Design the shaft of a direct-drive propeller motor, 800 a year. The magnets sit in a bell that carries the propeller hub on top, so the drive torque goes from bell to hub and not through the shaft.

Heights are from the underside of the lower bearing.
- Two ball bearings of 15 mm bore, at 0 to 9 mm and 28 to 37 mm, with a loose spacer between their inner rings.
- The bell's boss rests on the upper inner ring and reaches from 37 to 48 mm. Its bore is 16 mm, and it must never turn or creep on the shaft.
- The propeller hub sits on the bell at 48 mm and needs centring in its 22 mm bore.
- Lift, up to 360 N, pulls the bell upward and must end in the lower bearing's inner ring. An M6 screw with a 3 mm washer closes the stack from below.
- Up to 3,500 rpm, outdoors, in rain.

Lift decides the form. The shaft has a head above the bell, so the bell pushes up on the head, and the screw and washer carry the force to the lower inner ring. At 360 N the lift adds only 18 MPa to the M6 screw's own tension.

The head is 21.96 mm across and 4 mm high, and centres the propeller hub as well. Below it a seat of 16.04 mm is pressed into the bell's 16 mm bore. The bearing seat is 15.01 mm. It runs 1 mm past the upper bearing before the step, so the boss and not the step meets the inner ring. The lower end stops 0.6 mm inside the bearing; the washer therefore clamps rings, spacer and bell together, and not the shaft.

I turn it from 420 stainless, harden it to 34 HRC and grind the three diameters, since they set how true the propeller runs. At that hardness the M6 thread, 15 mm deep, stays tough.

The model, in build123d:

```python
"""Rotor shaft. The underside of the lower bearing lies at z = 34."""

from build123d import *

PITCH = {3: 0.5, 4: 0.7, 5: 0.8, 6: 1, 8: 1.25}
TAP_DRILL = {3: 2.5, 4: 3.3, 5: 4.2, 6: 5, 8: 6.8}
LEAD_IN = 0.5
BELL_HUB_TOP = 82
BEARING_BORE = 15
BEARING_W = 9
BEARING_Z = (34, 62)
SPIGOT_D = 22
SPIGOT_H = 4
SHAFT_SEAT_D = 16
SHAFT_THREAD = 15
BELOW = (Align.CENTER, Align.CENTER, Align.MAX)
CUT = Mode.SUBTRACT


def holes(face, points, d, deep):
    """Holes that go into the work from a plane."""
    with Locations(face):
        with Locations(*points):
            Cylinder(d / 2, deep, align=BELOW, mode=CUT)


def tapped(face, points, m, deep):
    """Blind threads, drilled three pitches deeper."""
    holes(face, points, m, deep)
    holes(face, points, TAP_DRILL[m], deep + 3 * PITCH[m])


def outline(points, mode=Mode.ADD):
    """A polygon, whichever way its points go round."""
    area = sum(a[0] * b[1] - a[1] * b[0] for a, b in zip(points, [*points[1:], points[0]]))
    return Polygon(*(points if area > 0 else points[::-1]), align=None, mode=mode)


def turned(profile):
    """A body of revolution from (radius, z) points."""
    with BuildPart() as part:
        with BuildSketch(Plane.XZ):
            outline(profile)
        revolve(axis=Axis.Z)
    return part.part


BEARING_TOP = BEARING_Z[1] + BEARING_W


def shaft_seats():
    """Diameter, from and to: for the bearings, the bell cap's press fit and the propeller hub."""
    return [(BEARING_BORE + 0.01, BEARING_Z[0] + 0.6, BEARING_TOP + 1), (SHAFT_SEAT_D + 0.04, BEARING_TOP + 1, BELL_HUB_TOP), (SPIGOT_D - 0.04, BELL_HUB_TOP, BELL_HUB_TOP + SPIGOT_H)]


(r, low, _), (seat, step, neck), (head, _, top) = ((d / 2, a, b) for d, a, b in shaft_seats())
with BuildPart() as shaft:
    add(turned([(0, low), (r - LEAD_IN, low), (r, low + LEAD_IN), (r, step), (seat, step + 1), (seat, neck), (head, neck), (head, top - LEAD_IN), (head - LEAD_IN, top), (0, top)]))
    tapped(Pos(0, 0, low) * Rot(180, 0, 0), [(0, 0)], 6, SHAFT_THREAD)

result = shaft.part
```
